- One side frame of a short roller conveyor for cartons of up to 25 kg; it also keeps them from sliding off.
- Datum: floor, and the middle roller's axis, x = 0.
- Eleven roller axles end on the inner face, tapped M8: 83.5 mm apart, 468 mm high. The rollers are 50 mm across.
- Three tie rods, tapped M8: x = -464, 76 and 413, 288 mm high.
- Two legs, 40 mm square, stand against the inner face at x = -504 and 449; their tops are at 270 mm.
- A motor cradle, 60 mm wide, meets the inner face at x = 0, up to 265 mm.
- The opposite frame's inner face is 582 mm away; cartons are up to 400 mm wide and, at 25 kg, 390 mm long.
- People brush past the ends. Dry hall.
- 200 a year.

I cut this side from 3 mm S235 and bend three flanges. A rolled channel tall enough to reach from the legs to above the rollers would weigh several times as much and need end caps.

The plate runs from 218 to 555 mm high. At the bottom it overlaps the legs by 52 mm, long enough for a good weld. At the top it stands 62 mm above the rollers, so it guides the cartons as well.

The flanges are 30 mm deep and turn inward along the top and both ends. They stiffen the tall plate and turn most of its cut edge away from people who pass. Cut edges remain at the ends, though: the end flanges' free edges, and both top corners, which are open notches 6 mm square between the flanges' ends. Left raw, they could cut people who brush past. So the blank goes through an edge-rounding machine before it is bent, which gives every cut edge a radius of at least 0.5 mm; the model leaves out so small a radius. The flanges' free corners are rounded to 5 mm. The bottom edge stays flat, where legs and cradle are welded on. With an inner bend radius of 3 mm, the ends lie at x = -549 and 494.

All fourteen holes are 9 mm, for M8 screws into axles and rods. A carton rests on at least four rollers, so each hole sees 30 to 40 N from it, next to nothing for 3 mm of steel.

The model, in CadQuery:

```python
"""Conveyor far side. Its outside is z = 0; the flanges turn inward. Height above the floor is y here, though names such as ROLLER_Z call it Z."""

import math

import cadquery as cq

CLEAR = {2.5: 2.9, 3: 3.4, 4: 4.5, 5: 5.5, 6: 6.6, 8: 9, 10: 11, 12: 13.5, 14: 15.5, 16: 17.5}
ROLLER_Z = 468
ROLLER_PITCH = 83.5
ROLLERS = 11
SIDE_X = (-549, 494)
SIDE_Z = (218, 555)
SIDE_T = 3
SIDE_FLANGE = 30
SIDE_CORNER = 5  # radius of the flanges' free corners
ROD_X = (-464, 76, 413)
ROD_Z = 288
X, Y, Z = cq.Vector(1, 0, 0), cq.Vector(0, 1, 0), cq.Vector(0, 0, 1)


def flange(root, out, length, thickness, leg):
    """A right-angled flange centred at root, leaving the sheet towards out; the inner radius is one thickness."""
    r = 2 * thickness
    s = math.sqrt(0.5)
    return (
        cq.Workplane(cq.Plane(origin=root, xDir=out, normal=out.cross(Z)))
        .moveTo(0, 0)
        .threePointArc((r * s, r - r * s), (r, r))
        .lineTo(r, leg)
        .lineTo(thickness, leg)
        .lineTo(thickness, r)
        .threePointArc((thickness * s, r - thickness * s), (0, thickness))
        .close()
        .extrude(length / 2, both=True)
    )


def roller_xs():
    return [(k - (ROLLERS - 1) / 2) * ROLLER_PITCH for k in range(ROLLERS)]


def side_holes():
    return [(x, ROLLER_Z) for x in roller_xs()] + [(x, ROD_Z) for x in ROD_X]


t = SIDE_T
x0, x1, z0, z1 = SIDE_X[0] + 2 * t, SIDE_X[1] - 2 * t, SIDE_Z[0], SIDE_Z[1] - 2 * t
side = (
    cq.Workplane("XY", origin=(x0, z0, 0))
    .box(x1 - x0, z1 - z0, t, centered=False)
    .union(flange(((x0 + x1) / 2, z1, 0), Y, x1 - x0, t, SIDE_FLANGE))
    .union(flange((x0, (z0 + z1) / 2, 0), -X, z1 - z0, t, SIDE_FLANGE))
    .union(flange((x1, (z0 + z1) / 2, 0), X, z1 - z0, t, SIDE_FLANGE))
)
# the blank's cut edges are rounded to 0.5 before bending, but drawn sharp
side = side.faces(">Z").edges().filter(lambda edge: edge.Length() < 2 * t).fillet(SIDE_CORNER)
side = side.cut(cq.Workplane("XY").pushPoints(side_holes()).circle(CLEAR[8] / 2).extrude(t))

result = side
```
